A small spring piston opens a robot thumb, and a cable shortens it. You design its rod.

Origin: the rod's pivot on the thumb bone, with the barrel at −z. The pivot is a 4.5 mm brass bush with a 7 mm flange on the outer side; from the rod's middle plane, x = 0, the bone's face is 3.8 mm away toward −x and the flange 3.6 mm toward +x.

The barrel's own pivot is 35.9 mm away closed and 51.2 mm open, with a hole of 2.4 mm radius that the rod must not reach. The barrel ends 31.1 mm from that pivot, the last 7.6 mm as a nose 6.1 mm across, centred on y = 0.5. The rod slides inside it. A spring round the nose pushes on the rod's head with about 3 N. The barrel splits lengthwise for assembly, and must keep the rod from coming out.

The 1 mm steel cable leaves the barrel at y = −5.2 and pulls with up to 23 N. It ends in a ferrule 3 mm across. Ten a year.

The cable pulls beside the rod, not along it, so bending decides the shank. With the cable clamped at y = −5.4 the lever about the pivot is 5.4 mm, and 23 N gives 124 N mm.

The nose leaves little room. A shank of 3.2 × 4.2 mm, deep side toward the cable, with rounded corners, sees 18 MPa and leaves the nose a wall of nearly 0.8 mm. Its root has a 0.8 mm fillet.

The rod reaches 32.6 mm from its pivot. Closed, it stops 0.9 mm short of the barrel's pivot hole; open, 12 mm are still guided. A cross toe 4.4 mm wide at its end runs in the barrel and stops it from coming out.

The head is flat at z = −4 for the spring. Beside the eye a boss takes the cable: the ferrule sits in a counterbore and carries the pull, and a side screw in a blind hole pins the cable.

PA12 powder printing gives the toe, boss and crossing holes in one piece.

The part in CadQuery (millimetres):

```python
"""Thumb rod. Its eye is the origin. A screw from +x, away from the bone, pins the cable to the far wall of its hole, and the ferrule behind it takes the pull."""

import cadquery as cq

PILOT = {2: 1.7, 3: 2.5}  # for thread-forming screws
RUN = 0.3
LEAD_IN = 0.3
CABLE_FERRULE = (3, 3)
PISTONS = {
    "Thumb": dict(rod=32.6, back=0, deep=4.2, clamp=(-5.4, -1.5)),
    "Palm": dict(rod=35.5, back=2, deep=5.2, clamp=(-4, -4)),
}
BARREL_X = 3.3
EYE_R = 4.5
ROD_W, ROD_R, ROD_ROOT, ROD_TOE, ROD_HEAD = 3.2, 1.4, 0.8, (4.4, 2, 2.5), 4  # the cable's 23 N bends the shank with 18 MPa
CLAMP_X, CLAMP_BOSS, ROD_FERRULE = 4.7, 5, 2.4  # the cable ends in a ferrule, sunk in the rod's head from this z
BUSH_D = 4.5
BUSH_FLANGE = (7, 0.6)
CABLE_D = 1


def rod_axis(piston):
    """The y of a rod's shank and of its spring."""
    return piston["back"] + (piston["deep"] - ROD_W) / 2


piston = PISTONS["Thumb"]

(y, z), axis = piston["clamp"], rod_axis(piston)
slot_z = (z + ROD_FERRULE - 2) / 2

profile = (
    cq.Sketch()
    .circle(EYE_R)
    .push([(0, -ROD_HEAD - EYE_R)])
    .rect(2 * EYE_R, 2 * EYE_R, mode="s")
    .reset()
    .polygon([(EYE_R, 0), (y, 0), (y, -ROD_HEAD), (axis + EYE_R, -ROD_HEAD), (EYE_R, 0)])
    .push([(y, slot_z)])
    .slot(2 * (slot_z - z), CLAMP_BOSS, angle=90)
    .reset()
    .clean()
)

shank = (
    cq.Workplane("XY", origin=(0, axis, -piston["rod"]))
    .rect(ROD_W, piston["deep"])
    .extrude(piston["rod"] - ROD_HEAD)
    .edges("|Z")
    .fillet(ROD_R)
    .faces("<Z")
    .edges()
    .chamfer(LEAD_IN)
)
toe = cq.Workplane("XY", origin=(0, axis, -piston["rod"])).box(*ROD_TOE, centered=(True, True, False))

# Head, with the screw's boss and the bush's hole
rod = (
    cq.Workplane("YZ")
    .placeSketch(profile)
    .extrude(BARREL_X, both=True)
    .copyWorkplane(cq.Workplane("YZ", origin=(0, y, z)))
    .circle(CLAMP_BOSS / 2)
    .extrude(CLAMP_X)
    .copyWorkplane(cq.Workplane("YZ", origin=(CLAMP_X, 0, 0)))
    .cboreHole(BUSH_D + RUN, BUSH_FLANGE[0] + 2 * RUN, CLAMP_X - BARREL_X)
)

# Shank, with a fillet at its root
root = cq.selectors.BoxSelector(
    (-ROD_W / 2 - 0.1, axis - piston["deep"] / 2 - 0.1, -ROD_HEAD - 0.1),
    (ROD_W / 2 + 0.1, axis + piston["deep"] / 2 + 0.1, -ROD_HEAD + 0.1),
    boundingbox=True,
)
rod = rod.union(shank).edges(root).fillet(ROD_ROOT).union(toe)

# Cable hole with its lead-in, ferrule seat and screw hole
rod = (
    rod.copyWorkplane(cq.Workplane("YX", origin=(0, y, z - CLAMP_BOSS / 2)))
    .cskHole(CABLE_D + RUN, CABLE_D + RUN + 2 * LEAD_IN, 90)
    .copyWorkplane(cq.Workplane("XY", origin=(0, y, ROD_FERRULE)))
    .circle((CABLE_FERRULE[0] + RUN) / 2)
    .cutBlind(EYE_R)
    .copyWorkplane(cq.Workplane("YZ", origin=(CLAMP_X, y, z)))
    .hole(PILOT[2], CLAMP_X)
)

result = rod
```
